This lever doubles the movement of a barometer's pressure capsule and carries the parts that turn the pointer. x runs from the pointer's axis, z from the wall.

- Hinge: open seats in the frame at x = -30, floor z = 6.2, 1.5 mm wide, 17.8 mm between their ends.
- Far end: guided in a frame notch 2.08 mm wide, x = 32.8 to 34.5.
- Capsule: touches at x = 0, z = 4.9.
- Second lever: 1 mm pivot pins with 1.2 mm flats, resting at x = 30, z = 7.8. Its 1.3 mm wide end needs guiding near x = 5, with at most 0.1 mm of play, and a stop at z = 6.7.
- Pointer's spindle: 0.56 mm foot standing at z = 5.3, upper bearing in a screwed bridge at z = 10.
- Hairspring: folded end, 0.8 mm wide inside, anchored at x = -4.3.
- A 1 mm wire crosses at x = 23 to 28, above z = 7.8. Its two ends press on the hinge's trunnions, 6.6 mm either side of the middle, with about 2 N together. This keeps them in their open seats, against the 0.7 N with which the load below lifts them.
- Load: 0.7 N toward the wall at x = 30.
- 50,000 a year.

So many bearings at fixed distances call for one piece. I die-cast it in zinc, then mill the faces that guide and drill the spindle's bearing.

Two rails, about 1.3 mm wide and 2.7 mm high, leave the middle open for the second lever. Where the wire crosses they drop to 1.3 mm high, and carry 0.7 N x 7.5 mm = 5.3 N mm, about 7 MPa. Between them a thin floor holds the spindle's foot in a 0.6 mm hole. Under it, a rounded nose of 1 mm radius touches the capsule.

Trunnions 1.2 mm thick form the hinge. Lands on them are milled to 1.4 mm, which cuts away the parting line and leaves 0.1 mm in the seats. The tongue at the far end is milled to 2 mm, with reliefs at its root for the cutter.

Two cheeks, 1.38 mm apart, guide the second lever's end with 0.08 mm of play, and the sill between them is its stop. Two pads take the bridge's screws and have cast dowels. A flat peg anchors the hairspring and keeps its end from swivelling.

The part in FreeCAD (millimetres):

```python
"""Primary lever."""

import FreeCAD as App
import Part
from FreeCAD import Vector
from math import copysign, cos, radians, sin, tan

DRAFT = 1
PLAY = 0.1
THIN = 1.2
PIN_D = 1
SEAM_Z = 4.45
CENTRE_H = 0.45
ARM = 30
POST_X = 26
SMALL_PILOT = 1.2
PIVOT_Z = 6.8
PIVOT_D = 1.2
PIVOT_L = 17.6
SEAT_Y = 7.4
GUIDE_PLAY = 0.08
TONGUE_W = 2
TONGUE_X = (ARM + 2.5, ARM + 3.8)
ROCK_Z = 7.8  # the secondary lever's seats lie in one plane with its other points of contact, so that it rolls and doesn't rub
ROCKER_W = 1.3
STOCK, MILL_R, PIVOT_FLATS, ROCKER_FLATS, LAND_L, LAND_H = 0.3, 0.6, 1.4, 1.2, 0.8, 0.4
RELIEF_X = TONGUE_X[0] + 0.35
RAIL_Y, RAIL_W, RAIL_Z = 4.4, 1.4, (6.1, 8.8)
CAGE_Y = 6.2
CAGE_Z = (5.9, 10)
CAGE_FLOOR = 0.65
SILL_X = 4.6
SILL_Z = 6.7
PIVOT_LAND_Y = SEAT_Y
BRIDGE_T = 0.3
BRIDGE_SCREW_X, DOWEL_X = 1, -1.3  # each foot has a screw and a dowel as thick as the spindle
SPINDLE_Z = 5.3
FOOT_HOLE = 0.6
POINT_D = 0.3
FOOT_DEPTH = CAGE_Z[0] - SPINDLE_Z - (FOOT_HOLE - POINT_D) / 2 / tan(radians(59))
TAIL_Y = 6.6
HAIR_T = 0.028
HAIR_PEG = 0.8
HAIR_GRIP = 1.2
COLLET_D = 3.9
HAIRSPRING = (HAIR_T, 0.2, [(COLLET_D / 2, 270), *[(2.05 + 0.14 * i, 180) for i in range(9)], (3.6, 180),
                            (HAIR_GRIP, 0), ((HAIR_PEG + HAIR_T) / 2, -180), (HAIR_GRIP, 0)])


def rounded(x, z, length, width, radius):
    """A rectangle with round corners."""
    if not radius:
        return Part.makePolygon([Vector(x + i * length / 2, j * width / 2, z)
                                 for i, j in ((1, 1), (-1, 1), (-1, -1), (1, -1), (1, 1))])
    arcs = [Part.makeCircle(radius, Vector(x + i * (length / 2 - radius), j * (width / 2 - radius), z),
                            Vector(0, 0, 1), start, start + 90)
            for i, j, start in ((1, 1, 0), (-1, 1, 90), (-1, -1, 180), (1, -1, 270))]
    edges = []
    for arc, following in zip(arcs, arcs[1:] + arcs[:1]):
        edges += [arc, Part.makeLine(arc.valueAt(arc.LastParameter), following.valueAt(following.FirstParameter))]
    return Part.Wire(edges)


def drafted(x, z, length, width, radius, height, taper):
    """A block that narrows from a rounded rectangle at z, upward or, with a negative height, downward."""
    inset = abs(height) * tan(radians(taper))
    return Part.makeLoft([rounded(x, z, length, width, radius),
                          rounded(x, z + height, length - 2 * inset, width - 2 * inset, radius and radius - inset)],
                         True, True)


def slot(a, b, width):
    """The outline of a slot whose round ends are centred on a and b."""
    along = (b - a).normalize() * (width / 2)
    side = Vector(-along.y, along.x, 0)
    return Part.Wire([Part.LineSegment(a - side, b - side).toShape(),
                      Part.Arc(b - side, b + along, b + side).toShape(),
                      Part.LineSegment(b + side, a + side).toShape(),
                      Part.Arc(a + side, a - along, a - side).toShape()])


def seat(x, z, flats, length):
    """The bottom of the open seats for a pair of trunnions. It is flat, so no knock leaves a trunnion perched on a slope."""
    return Part.Face(rounded(x, z, flats + PLAY, length, MILL_R))


def lands(x, y, z, flats):
    """The lands on a pair of trunnions whose axis lies at x, z, from y outward."""
    return [Part.makeBox(flats, LAND_L, LAND_H, Vector(x - flats / 2, start, z - LAND_H / 2))
            for start in (y, -y - LAND_L)]


def cage_room():
    """The room over the cage's floor, in which the hairspring breathes."""
    return Part.makeBox(3 * SILL_X, 2 * RAIL_Y, 1, Vector(-2 * SILL_X, -RAIL_Y, CAGE_Z[0]))


def spiral_eye(strip):
    """The centre of the eye of a strip that is wound from its inner end outward."""
    arcs = strip[2]
    x, y, heading = 0, -arcs[0][0], 0
    for size, angle in arcs:
        if angle:
            side = heading + copysign(90, angle)
            eye = (x + size * cos(radians(side)), y + size * sin(radians(side)))
            x = eye[0] - size * cos(radians(side + angle))
            y = eye[1] - size * sin(radians(side + angle))
            heading += angle
        else:
            x += size * cos(radians(heading))
            y += size * sin(radians(heading))
    return eye


outer, high, nose = RAIL_Y + RAIL_W, RAIL_Z[1] - RAIL_Z[0], SEAM_Z + CENTRE_H

# two rails and their end bars
lever = drafted(0.7, RAIL_Z[0], 2 * ARM + 3.6, 2 * outer, 0.6, high, DRAFT)

# pads for the bridge, and the tongue
pads = []
for y in (-CAGE_Y, CAGE_Y):
    outlines = [slot(Vector(DOWEL_X, y, z), Vector(BRIDGE_SCREW_X, y, z), width)
                for z, width in ((RAIL_Z[0], 3.2), (RAIL_Z[1], 3.2 - 2 * high * tan(radians(DRAFT))))]
    pads.append(Part.makeLoft(outlines, True, True))
tongue = drafted(TONGUE_X[1] - 1, RAIL_Z[0], 2, TONGUE_W + 2 * STOCK, 0, high, DRAFT)
window = drafted(0.9, RAIL_Z[1], 2 * ARM + 0.8, 2 * RAIL_Y + 0.2, 0.6, -high, 2 * DRAFT)
lever = lever.multiFuse(pads + [tongue]).cut(window)

pivot = Part.makeCylinder(PIVOT_D / 2, PIVOT_L, Vector(-ARM, PIVOT_L / 2, PIVOT_Z), Vector(0, -1, 0))
rims = [edge for edge in pivot.Edges if isinstance(edge.Curve, Part.Circle)]
pivot = pivot.makeFillet(PIVOT_D / 2 - PLAY, rims)  # the trunnions' ends clear the seats' round corners
lever = lever.fuse(pivot)
lever = lever.multiFuse(lands(-ARM, PIVOT_LAND_Y, PIVOT_Z, PIVOT_FLATS))

# the wire spring crosses the rails here
slope = 2 / tan(radians(85))
crossing = Part.Face(Part.makePolygon([
    Vector(POST_X - 0.7 + x, TAIL_Y, ROCK_Z + 0.6 + z)
    for x, z in ((-3, 1), (-3 + slope, -1), (3 - slope, -1), (3, 1), (-3, 1))
])).extrude(Vector(0, -2 * TAIL_Y, 0))
lever = lever.cut(crossing)

# floor of the cage
floor_z = CAGE_Z[0] - CAGE_FLOOR
floor_h = RAIL_Z[0] - floor_z
floor = Part.makeCone(outer - PLAY - floor_h * tan(radians(2 * DRAFT)), outer - PLAY, floor_h, Vector(0, 0, floor_z))
lever = lever.fuse(floor).cut(cage_room())

# the nose that lies on the capsule
nose_r = CAGE_Z[0] - nose
left, right = Vector(-nose_r, 2, CAGE_Z[0]), Vector(nose_r, 2, CAGE_Z[0])
half_disc = Part.Face(Part.Wire([
    Part.Arc(left, Vector(0, 2, nose), right).toShape(),
    Part.LineSegment(right, left).toShape(),
]))
lever = lever.fuse(half_disc.extrude(Vector(0, -4, 0)))

# peg for the hairspring
peg_x = spiral_eye(HAIRSPRING)[0]
peg = slot(Vector(peg_x, 0, CAGE_Z[0]), Vector(peg_x, HAIR_GRIP, CAGE_Z[0]), HAIR_PEG)
lever = lever.fuse(Part.Face(peg).extrude(Vector(0, 0, THIN)))

# bearing of the spindle's foot, with the drill's point
foot_z = CAGE_Z[0] - FOOT_DEPTH
point_h = FOOT_HOLE / 2 / tan(radians(59))
lever = lever.cut(Part.makeCylinder(FOOT_HOLE / 2, FOOT_DEPTH, Vector(0, 0, foot_z)))
lever = lever.cut(Part.makeCone(0, FOOT_HOLE / 2, point_h, Vector(0, 0, foot_z - point_h)))

# cheeks that guide the secondary lever's end, and the sill that stops it
lever = lever.fuse(drafted(SILL_X + THIN / 2, RAIL_Z[0], THIN, 2 * RAIL_Y + THIN, 0, CAGE_Z[1] - RAIL_Z[0], DRAFT))

# between the cheeks, the secondary lever's seats, and the tongue's flanks
gap_w = ROCKER_W + GUIDE_PLAY
gap = Part.makeBox(2 * THIN, gap_w, CAGE_Z[1] - SILL_Z, Vector(SILL_X - THIN / 2, -gap_w / 2, SILL_Z))
lever = lever.cut(gap).cut(seat(ARM, ROCK_Z, ROCKER_FLATS, 2 * TAIL_Y).extrude(Vector(0, 0, high)))
for y in (-TONGUE_W / 2 - MILL_R, TONGUE_W / 2 + MILL_R):
    flank = slot(Vector(RELIEF_X, y, RAIL_Z[0]), Vector(RELIEF_X + 2, y, RAIL_Z[0]), 2 * MILL_R)
    lever = lever.cut(Part.Face(flank).extrude(Vector(0, 0, high)))

# screw holes and dowels for the bridge
for y in (-CAGE_Y, CAGE_Y):
    lever = lever.cut(Part.makeCylinder(SMALL_PILOT / 2, RAIL_Z[1], Vector(BRIDGE_SCREW_X, y, 0)))
    lever = lever.fuse(Part.makeCylinder(PIN_D / 2, 2 * BRIDGE_T, Vector(DOWEL_X, y, RAIL_Z[1])))

result = lever.removeSplitter()
Part.show(result)
```
